Design the back half of the case for a small geared wheel motor. Origin: the wheel's axis, at the joint with the front half. x runs toward the cable, z into this half.

It holds:
- the output journal, 6.9 mm, drafted, ending at z 11; an axle may enter it from behind
- two 1.5 mm gear pins, pressed into the front half, at x 12.5 and 22.5, ending at z 6 and 7; gear faces at z 1.3 and 3.8
- a motor from x 31.6 to 50.2, its flat at z 6, with a 4 mm boss on its front
- a cable board 0.8 mm thick on the motor's end, with a notch 5.6 mm wide from z 4.6 outward
- a sensor board, its lower face at z 4.5.

A sleeve slides on from x 20 to 52. Its square bore is 21.4 mm at the mouth and narrows to 20.7 mm. Inside its end, from x 51.1, two floors fill the bore beyond y ±4.4, up to z 3.6. Its end has a 2.5 mm hole at z 8 for a 2.2 x 8 mm screw, with 2 mm of material under the head.

Pins of 4.8 mm enter both sides at x ±8, z 8, and reach 8 mm in from y ±12. Each has a 6 mm collar that goes 0.8 mm in, and a 5.4 mm lip that starts 7.05 mm in. Keep them from the gears. The head fits 24 mm square. A 200 N pull on the output tries to part the halves. 400,000 a year.

The 200 N pull decides how the halves join. A ridge 0.4 mm wide and 0.3 mm high runs round three sides of the head and melts in an ultrasonic weld. Over some 83 mm of seam the pull is 2.4 N per mm. ABS welds well and moulds to the detail needed here.

The journal's bearing is 6.5 mm long with 0.12 mm of play, and tapers with the journal. A 5.4 mm hole behind it admits the axle. The floor round this hole ends flush with the head, at z 11.9, which leaves 0.8 mm of it behind the journal. A ring 0.8 mm high round the hole would stiffen it, but would stand out to z 12.7, 0.7 mm past the 24 mm square.

The gear pins slip into 1.53 mm bores, so the halves close without forcing. Their bosses stop at z 1.45 and 3.82 and carry the gears' faces. Ribs bear the motor's flat.

Each side hole ends in a closed seat. The slot for its pin's lip is cored from outside, which keeps the gear room shut. The seats' tops, at z 4.5, carry the board.

Behind the head a narrower tongue enters the sleeve. Two small crush ribs take up the play there, and a 1.8 mm pilot takes the sleeve's screw.

CAD program (CadQuery, mm):

```python
"""Gear case bottom: the back half; the top half is the front one.

It is drawn toward +z and mirrored at the end, so that the solid lies at negative z: the brief's z 11 is z -11 here.
"""

import math
import cadquery as cq

SIDES = -1, 1
CORNERS = [(a, b) for a in SIDES for b in SIDES]
PITCH = 8
CELL = PITCH / 2
PLAY = 0.1  # every face stands this far inside its cell
HALF = CELL - PLAY
HOLE_D = 4.9
RECESS_D = 6.2
LAND = 3.1  # from the middle of a hole to the floor of its recess
LIP_SLOT, LIP_ROOM = 1, 5.5  # room for a pin's lip behind a blind hole: along the hole and across it
DRAFT = 0.6
LEAN = math.tan(math.radians(DRAFT))
LEAD_IN = 0.3
WALL, RIB = 1.2, 1.1  # of all shells
DIRECTOR_W, DIRECTOR_H = 0.4, 0.3  # the ridge that melts in an ultrasonic weld
MOTOR_HALF = PITCH + HALF
MOTOR_SEAM, MOTOR_END = 20, 60
MOTOR_HOLES_X = -PITCH, PITCH
MOTOR_NOSE_R = 2
BACK_HOLE_D = 5.4
GEAR_ROOM, SEAT_BACK = 4.5, 3  # half the height and half the width between the closed seats of the pin holes
TONGUE_HALF, TONGUE_SEAT, TONGUE_END = 10.3, 3, 52  # the gear case inside the sleeve
END_FLOOR_X = 51.1
SEAT_RIBS_Y, SEAT_RIB_W, SEAT_RIB_H = (-9, 9), 0.8, 0.13  # crush ribs: by them the sleeve squeezes the halves shut
JOURNAL_D = 6.9
JOURNAL_END = -11
BEARING_PLAY = 0.12
MAGNET_Z = (-3.3, -1.8)
CAN_FLATS = 12
CAN_L = 18.6
CAN_FRONT = 31.6
CAN_BOSS_D = 4
CRADLE_W, CRADLE_RIB_Y, CRADLE_SIDE_X, SCREW_BLOCK_W = 9, 3.6, 42, 4.6
LEAD_BOARD_NOTCH = (2.8, 4.6)
SCREW_L = 8
PILOT_D = 1.8
MOTOR_SCREW_X = TONGUE_END + 2
SHIFT = 0.35
FINE_M, OUTPUT_M = 0.4, 0.5
PINION_TEETH = 10
WHEEL_TEETH = 40
OUTPUT_TEETH = 40
COMPOUND_X = OUTPUT_M * (OUTPUT_TEETH + PINION_TEETH) / 2
CROWN_X = COMPOUND_X + FINE_M * (WHEEL_TEETH + PINION_TEETH) / 2
CROWN_DISC_T = 1.2
GEAR_BOSS_D = 3.6
GEAR_FLOAT = 0.15
GEAR_PIN_SEATS = 1.48, 1.53  # the pins are pressed into the top half, and the bottom half slips over them
GEAR_PINS = (COMPOUND_X, -6), (CROWN_X, -7)  # x, and z of the lower end
CROWN_FLOAT = 0.3, 0  # toward the pinion, with room for the nylon to swell, and away from it: the mesh pushes the crown onto its lower boss
WHEEL_Z = (-1.3, 0.5)  # the level of the first spur stage
COLUMN_HALF = 3.6


def about(half, middle=0):
    return middle - half, middle + half


def block(x, y, z):
    """A box between two values on each axis."""
    return (
        cq.Workplane("XY")
        .box(*(abs(b - a) for a, b in (x, y, z)))
        .translate(tuple((a + b) / 2 for a, b in (x, y, z)))
    )


def drafted(x, y, z0, z1):
    """A rectangle drawn out from z0 to z1, narrowing by the draft."""
    return (
        cq.Workplane("XY", origin=(sum(x) / 2, sum(y) / 2, z0))
        .rect(abs(x[1] - x[0]), abs(y[1] - y[0]))
        .extrude(z1 - z0, taper=DRAFT)
    )


def turned(*profile):
    """The solid that a closed line of (radius, z) makes about Z."""
    return cq.Workplane("XZ").polyline(profile).close().revolve(360, (0, 0, 0), (0, 1, 0))


def facing(solid, at, way):
    """The solid at a place whose z points along way."""
    return solid.val().moved(cq.Location(cq.Plane(at, (0, 0, 1), way)))


def post(d, z0, z1):
    """A boss or cored hole that is d across at z0 and narrows by the draft toward z1."""
    return turned((0, z0), (d / 2, z0), (d / 2 - LEAN * abs(z1 - z0), z1), (0, z1))


def rod(d, z0, z1):
    return cq.Workplane("XY", origin=(0, 0, z0)).circle(d / 2).extrude(z1 - z0)


def lead_in(d, z, way):
    """The chamfer at the mouth z of a bore of d that runs on along way."""
    end = z + way * 2 * LEAD_IN
    return turned((0, z), (d / 2 + LEAD_IN, z), (d / 2 - LEAD_IN, end), (0, end))


def blind_pin_hole(past):
    """A Technic pin hole cored from one side; it opens into a slot or room, where the pin's lip catches."""
    r = HOLE_D / 2
    return turned(
        (0, -LAND - past),
        (r - LEAN * (LAND + past), -LAND - past),
        (r + LEAN * LAND, LAND),
        (RECESS_D / 2, LAND),
        (RECESS_D / 2 + LEAN, CELL),
        (0, CELL),
    )


def gear_radii(module, teeth, shift):
    """Root and tip."""
    return module * (teeth / 2 + shift - 1.25), module * (teeth / 2 + shift + 0.95)


def crown_levels():
    """Root and tip of the crown's teeth, under the motor's axis."""
    root, tip = gear_radii(FINE_M, PINION_TEETH, SHIFT)
    return -tip - FINE_M / 4, -root - FINE_M / 2


def lip_slots(xs):
    """The slots behind the side holes at these x, as (x, y) spans."""
    return [(about(LIP_ROOM / 2, x), about((LIP_SLOT + PLAY) / 2, s * (PITCH - LAND - LIP_SLOT / 2))) for x in xs for s in SIDES]


def seam_ridge():
    """The ridge of the weld that shuts the gear case round three sides of its head, so that a pull on the disc can't lever the halves apart"""
    middle, r, end = MOTOR_HALF - WALL / 2, WALL / 2, MOTOR_SEAM - WALL
    path = (
        cq.Workplane("XY")
        .moveTo(end, -middle)
        .lineTo(r - middle, -middle)
        .tangentArcPoint((-middle, r - middle), relative=False)
        .lineTo(-middle, middle - r)
        .tangentArcPoint((r - middle, middle), relative=False)
        .lineTo(end, middle)
    )
    return (
        cq.Workplane("YZ", origin=(end, 0, 0))
        .polyline([(-middle - DIRECTOR_W / 2, 0), (-middle + DIRECTOR_W / 2, 0), (-middle, -DIRECTOR_H)])
        .close()
        .sweep(path, transition="transformed")
    )


room, inner, floor = MOTOR_HALF - WALL, TONGUE_HALF - RIB, MOTOR_HALF - RIB
flat, tail = CAN_FLATS / 2, CAN_FRONT + CAN_L
shoulders = GEAR_FLOAT - WHEEL_Z[0], CROWN_DISC_T - crown_levels()[0] + CROWN_FLOAT[1]

case = (
    cq.Workplane("XZ")
    .polyline([
        (-MOTOR_HALF, 0),
        (MOTOR_SEAM - PLAY, 0),
        (MOTOR_SEAM - PLAY, MOTOR_HALF),
        (LEAN * MOTOR_HALF - MOTOR_HALF, MOTOR_HALF),
    ])
    .close()
    .extrude(MOTOR_HALF, both=True)
    .edges("|Y").edges(">Z").edges("<X")
    .fillet(MOTOR_NOSE_R)
)
case = case.union(block((MOTOR_SEAM - PLAY, TONGUE_END), about(TONGUE_HALF), (0, TONGUE_HALF)))
case = case.union(block((MOTOR_SEAM - PLAY, MOTOR_SEAM + TONGUE_SEAT), about(room - PLAY), (0, room - PLAY)))
for y in SEAT_RIBS_Y:
    case = case.union(
        cq.Workplane("XZ", origin=(MOTOR_SEAM - PLAY, y, room - PLAY))
        .polyline([(0, 0), (TONGUE_SEAT, 0), (TONGUE_SEAT / 2, SEAT_RIB_H), (0, SEAT_RIB_H)])
        .close()
        .extrude(SEAT_RIB_W / 2, both=True)
    )
case = case.cut(drafted((-room, MOTOR_SEAM - WALL), about(room), 0, floor))
case = case.cut(drafted((0, MOTOR_END), about(inner), 0, inner))
case = case.cut(block((END_FLOOR_X - PLAY, TONGUE_END), about(TONGUE_HALF), (0, COLUMN_HALF + 2 * PLAY)))

# seats of the pin holes, closed toward the gears and tied to the bearing
for a, b in CORNERS:
    case = case.union(drafted(about(COLUMN_HALF, a * PITCH), (b * SEAT_BACK, b * (room + RIB / 2)), floor, GEAR_ROOM))
    case = case.union(drafted((a * (SEAT_BACK - LEAD_IN), a * PITCH), (b * (SEAT_BACK - PLAY), b * (SEAT_BACK + RIB)), floor, GEAR_ROOM + PLAY))
for x in MOTOR_HOLES_X:
    for s in SIDES:
        case = case.cut(facing(blind_pin_hole(LEAD_IN / 2), (x, s * PITCH, PITCH), (0, s, 0)))

# bosses of the two gear pins
for (x, low), shoulder in zip(GEAR_PINS, shoulders):
    case = case.union(post(GEAR_BOSS_D, floor if x < MOTOR_SEAM else inner, shoulder).translate((x, 0, 0)))
    case = case.cut(rod(GEAR_PIN_SEATS[1], 0, LEAD_IN - low).translate((x, 0, 0)))
    case = case.cut(lead_in(GEAR_PIN_SEATS[1], shoulder, 1).translate((x, 0, 0)))

# cradle: a front wall for the motor's boss, ribs under its flat, a screw block behind
case = case.union(drafted((CAN_FRONT - RIB, CAN_FRONT + LEAN * inner), about(CRADLE_W / 2), inner, 0))
case = case.cut(
    cq.Workplane("YZ", origin=(CAN_FRONT + PLAY, 0, 0))
    .circle(CAN_BOSS_D / 2 + PLAY / 2)
    .extrude(-WALL - PLAY)
)
for s in SIDES:
    case = case.union(drafted((CAN_FRONT - PLAY, CRADLE_SIDE_X), about(RIB / 2, s * CRADLE_RIB_Y), inner, flat))
case = case.union(drafted((MOTOR_SCREW_X - SCREW_L - 2, TONGUE_END), about(SCREW_BLOCK_W / 2), inner, flat))
case = case.union(block((tail + PLAY, TONGUE_END - PLAY), about(SCREW_BLOCK_W / 2 - PLAY), (LEAD_BOARD_NOTCH[1] + 2 * PLAY, flat)))
case = case.cut(facing(post(PILOT_D, 0, MOTOR_SCREW_X - SCREW_L - 1 - TONGUE_END), (TONGUE_END, 0, PITCH), (1, 0, 0)))

# bearing of the output: it tapers as its journal does
bore = BEARING_PLAY + JOURNAL_D - 2 * LEAN * (MAGNET_Z[1] + GEAR_ROOM)
case = case.union(post(bore + 2 * WALL, floor, GEAR_ROOM))
case = case.cut(post(bore, GEAR_ROOM, PLAY - JOURNAL_END))
case = case.cut(lead_in(bore, GEAR_ROOM, 1))
case = case.cut(rod(BACK_HOLE_D, -JOURNAL_END, MOTOR_HALF + PLAY))
case = case.union(seam_ridge())

# the slots for the pins' lips are cored from outside
for x, y in lip_slots(MOTOR_HOLES_X):
    case = case.cut(drafted(x, y, MOTOR_HALF, PITCH - LIP_ROOM / 2))

result = case.mirror("XY")
```
